A spraying drone lands on two level carbon tubes, 18 mm in diameter and 506 mm long, and this part cushions each end of them and keeps them off stones and mud. Measured from the tube's middle, a leg joint 24 mm thick ends at 89 mm, its screw ears above the tube at 90.2 mm and the tube itself at 253 mm, where a plug of the tube's diameter closes it. The joints must not touch level ground. The loaded craft weighs 26 kg, so each of the four cushions carries about 65 N at rest and more on touchdown; 1,200 are needed a year, and worn ones are changed in the field.

Something soft that pushes on by hand suits field changes best, so I cut lengths from extruded foam tube. No mould is needed.

The bore is 17.5 mm, half a millimetre under the tube, and the foam grips by its own stretch without glue. The outside is 38 mm. That holds the tube's axis 19 mm up and leaves 7 mm under the 24 mm leg joints before the foam gives.

Each piece is 162 mm long, from 0.8 mm beside the joint's ears to the end of the tube. At rest 65 N spread over 162 × 18 mm is about 0.022 MPa, and half as much again, 0.033 MPa, under the middle of the round. The foam must therefore be closed-cell and take at least 0.035 MPa to squeeze by a quarter. It then sinks at most 2.4 mm of the 10 mm under the tube, and over 4 of the 7 mm are left for touchdown. A soft sponge that takes only 0.015 MPa would sink about 4 mm at rest, and won't do. How far it sinks in a hard landing has to be tested.

The part in CadQuery (millimetres):

```python
"""Skid foam. z = 0 is the end of the tube, and z runs toward the tube's middle; FOAM_FROM and SKID_HALF are measured from that middle."""

import cadquery as cq

FOAM_D = 38
FOAM_BORE = 17.5
FOAM_FROM = 91
SKID_HALF = 253

result = (
    cq.Workplane("XY")
    .circle(FOAM_D / 2)
    .circle(FOAM_BORE / 2)
    .extrude(SKID_HALF - FOAM_FROM)
)
```
